Between a quadcopter's hinge fork and its 28 mm arm tube sits this link, 1,200 a year, which folds down 90° and passes the motor leads. With x counted outward from the fork's butting face and z up from the arm's axis, the fork is 34.2 mm wide inside, with a 5 mm pivot at (7, -10) and a latch tooth above z 17.3 that reaches x 19; the tube starts at x 13 and has a 3 mm cross hole through its axis at x 27, parallel to the pivot; and a latch lever with an 11.2 mm channel, roofed at z 30.5, swings 25° on a 4 mm pin at (27, 25.5), pushed up by a spring 7 mm across at x 34.5 that needs its foot at z 15.5. Thrust presses it on the face with 1.2 kN, above z 7; a landing pulls the lever's pin with 600 N; and two 8 x 2 mm O-rings, squeezed 0.4 mm against the fork, must brake the fold.

One milled piece of 6061-T6 holds the tube, pivot and lever in line. The 600 N on the lever's pin presses on an 11 mm lug with only 14 MPa, so a stronger alloy isn't needed.

The barrel is 34 mm across and 50 long. The tube enters 37 mm, up to a shoulder, with 0.15 mm for epoxy and a 3 mm cross pin. Beyond the shoulder a 26 mm bore lets the leads pass over the pivot.

Near the fork the lower half is square. That gives flat flanks for the O-rings' seats, 1.5 mm deep, and a flat underside that lands on the fork's face at 90°. The lower corner has a 7 mm radius, centred within 0.3 mm of the pivot, so it turns without fouling. Below z 7 the end face is set back 0.3 mm, so thrust always lands high up.

The top is cut flat at z 16 to pass under the tooth. The lug has an 8 mm spring pocket, and its sloped back stops the lever.

CAD program (build123d, mm):

```python
"""Arm socket."""

import math
from build123d import *

ARM_D = 28
ARM_WALL = 1
BOND_PLAY = 0.15  # a tube in its socket, filled with epoxy
LEAD_IN = 0.5
PIN_CHAMFER = 0.3
PIN_PLAY = 0.03
SPRING_PIN_D = 3
PIVOT = (7, -10)
PIVOT_D = 5
CHEEK_L = 14
SIDE_PLAY = 0.2
RING_CORD = 2
RING_SQUEEZE = 0.4
RING_SEAT_D = 11.8
SOCKET_D, SOCKET_L, TUBE_AT, KNUCKLE_R = 34, 50, 13, 7
BUTT_PAD_Z, BUTT_RELIEF = 7, 0.3  # above this height the socket butts on the base, and carries the thrust
BLEND_R = 5.5
LUG_X, LUG_W, LUG_ROOT, SOCKET_FLAT = (22, 39.5), 11, 3.2, 16
ARM_DOWEL = (27, 0)
LEVER_PIN, LEVER_SWING = (27, 25.5), 25
LATCH_PIN_D = 4
WEB_Z = 30.5
LUG_TOP = WEB_Z - 0.4
SPRING_X = 34.5
SPRING_FLOOR = 15.5
SPRING_POCKET = 8
SIGHT_D, SIGHT_Z = 4, 22  # the spring shows bright through this hole, and is greased through it


def sin(degrees):
    return math.sin(math.radians(degrees))


def cos(degrees):
    return math.cos(math.radians(degrees))


RING_DEEP = RING_CORD - RING_SQUEEZE - SIDE_PLAY / 2
HIGH = (Align.CENTER, Align.CENTER, Align.MAX)


def corners_near(sketch, *points):
    return [sketch.vertices().sort_by_distance((*point, 0))[0] for point in points]


def across(x, z, y=0):
    """A plane that looks along +y, at a place in the side view."""
    return Plane((x, y, z), x_dir=(1, 0, 0), z_dir=(0, 1, 0))


def flanks(x, z, width):
    """The two sides of something that wide, at a place in the side view, each looking outward."""
    return across(x, z, width / 2), across(x, z, -width / 2).reverse()


def socket_section():
    """Barrel and lug, seen from the arm's tip; the lug's chamfers lead the lever's channel on."""
    with BuildSketch() as end_view:
        Circle(SOCKET_D / 2)
        Rectangle(LUG_W, LUG_TOP, align=(Align.CENTER, Align.MIN))
        fillet(corners_near(end_view, *[(side * LUG_W / 2, SOCKET_D / 2) for side in (1, -1)]), BLEND_R)
        chamfer(end_view.vertices().group_by(Axis.Y)[-1], LEAD_IN)
    return end_view.sketch


def socket_relief():
    """What is cut off the lug in the side view: room for the latch seat, and the slope on which the lever stops."""
    top = LUG_TOP + 10
    reach = WEB_Z - LEVER_PIN[1]
    stop_x = lambda z: LEVER_PIN[0] + (reach - (z - LEVER_PIN[1]) * cos(LEVER_SWING)) / sin(LEVER_SWING)
    with BuildSketch() as relief:
        Polygon((-10, SOCKET_FLAT), (LUG_X[0], SOCKET_FLAT), (LUG_X[0], LUG_TOP), (stop_x(LUG_TOP), LUG_TOP),
                (stop_x(SIGHT_Z), SIGHT_Z), (stop_x(SIGHT_Z), top), (-10, top), align=None)
        fillet(corners_near(relief, (LUG_X[0], SOCKET_FLAT), (stop_x(LUG_TOP), LUG_TOP)), LUG_ROOT)
    return relief.sketch


r, seat, passage = SOCKET_D / 2, (ARM_D + BOND_PLAY) / 2, ARM_D / 2 - ARM_WALL
with BuildPart() as socket:
    with BuildSketch(Plane.YZ):
        Circle(r)
    extrude(amount=SOCKET_L)
    with BuildSketch(Plane.YZ):
        Rectangle(SOCKET_D, r, align=(Align.CENTER, Align.MAX))
    extrude(amount=CHEEK_L)
    extrude(Plane.YZ * socket_section(), LUG_X[1], dir=(1, 0, 0))
    extrude(Plane.XZ * socket_relief(), r, both=True, mode=Mode.SUBTRACT)
    with Locations((0, 0, BUTT_PAD_Z)):
        Box(2 * BUTT_RELIEF, SOCKET_D, SOCKET_D, align=HIGH, mode=Mode.SUBTRACT)
    fillet(socket.edges().filter_by(Axis.Y).group_by(Axis.Z)[0].sort_by(Axis.X)[0], KNUCKLE_R)
    # bore, with a shoulder for the tube
    with Locations(Plane.YZ.offset(SOCKET_L)):
        CounterSinkHole(seat, seat + LEAD_IN, SOCKET_L - TUBE_AT, 90)
    with Locations(Plane.YZ.reverse()):
        CounterSinkHole(passage, passage + LEAD_IN, TUBE_AT, 90)
    with Locations(across(*ARM_DOWEL)):
        Hole(SPRING_PIN_D / 2)
    # pivot, with a seat for a friction ring at each end
    with Locations(*flanks(*PIVOT, SOCKET_D)):
        Hole(RING_SEAT_D / 2, RING_DEEP)
    with Locations(*flanks(*PIVOT, SOCKET_D - 2 * RING_DEEP)):
        CounterSinkHole(PIVOT_D / 2, PIVOT_D / 2 + PIN_CHAMFER, r, 90)
    # lug: lever pin, spring pocket and sight hole
    with Locations(*flanks(*LEVER_PIN, LUG_W)):
        CounterSinkHole((LATCH_PIN_D + PIN_PLAY) / 2, LATCH_PIN_D / 2 + PIN_CHAMFER, LUG_W, 90)
    with Locations((SPRING_X, 0, LUG_TOP)):
        Hole(SPRING_POCKET / 2, LUG_TOP - SPRING_FLOOR)
    with Locations(Plane((LUG_X[1], 0, SIGHT_Z), z_dir=(1, 0, 0))):
        Hole(SIGHT_D / 2, LUG_X[1] - SPRING_X)

result = socket.part
```
